An air service unit hangs on a cabinet's back panel, and its filter bowls come off downward. A wiring duct below them stands 40 mm out from the panel and is in the way. Set the unit further out.

Measured from the unit's own back, the bowls start at 22 mm and the foremost part ends at 82 mm. The cabinet's rear line is 108 mm from the panel. The unit weighs 2.2 kg and has a flat strap, 194 × 30 mm, with holes for M4 screws 180 mm apart; nuts in the panel match them. Dry air, no vibration to speak of. We build 50 cabinets a year, with one unit in each.

The spacing has a floor and a ceiling. The bowls clear the duct only if the unit moves out by more than 40 - 22 = 18 mm, and it stays inside the cabinet only up to 108 - 82 = 26 mm. A thickness of 25 mm leaves 7 mm behind the bowls and 1 mm at the rear.

A plain aluminium 6061-T6 bar of 25 × 30 mm does this. It is sawn to 194 mm, so that it backs the whole strap, and drilled with two 4.5 mm holes 180 mm apart. One long M4 screw at each end clamps strap, block and panel together.

The unit's 22 N hangs about 70 mm out, which is 1.5 N m. Over half the strap's height that pulls with about 50 N on each screw. The bar needs no coating in dry air.

The part in build123d (millimetres):

```python
"""Service block. Sets the service unit's bowls out past the duct, so that a cup fits under their cocks and they come off downward."""

import math
from build123d import *

CLEAR = {3: 3.4, 4: 4.5, 5: 5.5, 6: 6.6, 8: 9, 10: 11}  # ISO 273, medium
STANDING = (Align.CENTER, Align.CENTER, Align.MIN)
CUT = Mode.SUBTRACT


def closed(arcs):
    """The face inside a round of corners and arcs, each (start, middle, end), which straight lines link."""
    edges = []
    for (start, middle, end), following in zip(arcs, arcs[1:] + arcs[:1]):
        if (end - start).length > 1e-6:
            edges.append(Edge.make_three_point_arc(start, middle, end))
        if (following[0] - end).length > 1e-6:
            edges.append(Edge.make_line(end, following[0]))
    face = Face(Wire(edges))
    return face if face.normal_at().Z > 0 else -face


def outline(points):
    """The face through corners (u, v), or (u, v, radius) where they are rounded."""
    arcs = []
    for before, here, after in zip([points[-1], *points], points, [*points[1:], points[0]]):
        p, radius = Vector(*here[:2]), here[2] if len(here) > 2 else 0
        a, b = ((Vector(*q[:2]) - p).normalized() for q in (before, after))
        half = math.radians(a.get_angle(b)) / 2
        run, sag = radius / math.tan(half), radius / math.sin(half) - radius
        arcs.append((p + a * run, p + (a + b).normalized() * sag if radius else p, p + b * run))
    return closed(arcs)


def panel(u0, u1, v0, v1, radius=0):
    return outline([(u0, v0, radius), (u1, v0, radius), (u1, v1, radius), (u0, v1, radius)])


def centred(width, height, radius=0):
    return panel(-width / 2, width / 2, -height / 2, height / 2, radius)


def rod(d, z0, z1, at=Location(), mode=Mode.ADD):
    """A round from z0 to z1 along the z axis of one place or of several."""
    with Locations(*[place * Pos(0, 0, min(z0, z1)) for place in (at if isinstance(at, list) else [at])]):
        Cylinder(d / 2, abs(z1 - z0), align=STANDING, mode=mode)


def bore(d, z0, z1, at=Location()):
    rod(d, z0, z1, at, CUT)


SERVICE_OFF = 25
AIR_GEAR = {"service": (-250, 1154, 90), "regulator 1": (-8, 1149, 30), "regulator 2": (313, 1149, 30), "restrictor 1": (79, 1089, 24), "restrictor 2": (386, 1089, 24),
            "precision": (204, 1104, 38), "valves": (246, 882, 70), "duct 1": (-5, 986, 380), "duct 2": (-5, 776, 380), "spindle": (198, 676, 72), "blank": (-233, 684, 170),
            "safety 1": (-10, 868, 40), "safety 2": (-120, 844, 40)}

half = AIR_GEAR["service"][2]
with BuildPart() as part:
    extrude(centred(2 * half + 14, 30), SERVICE_OFF)
    bore(CLEAR[4], 0, SERVICE_OFF, [Pos(x, 0) for x in (-half, half)])

result = part.part
```
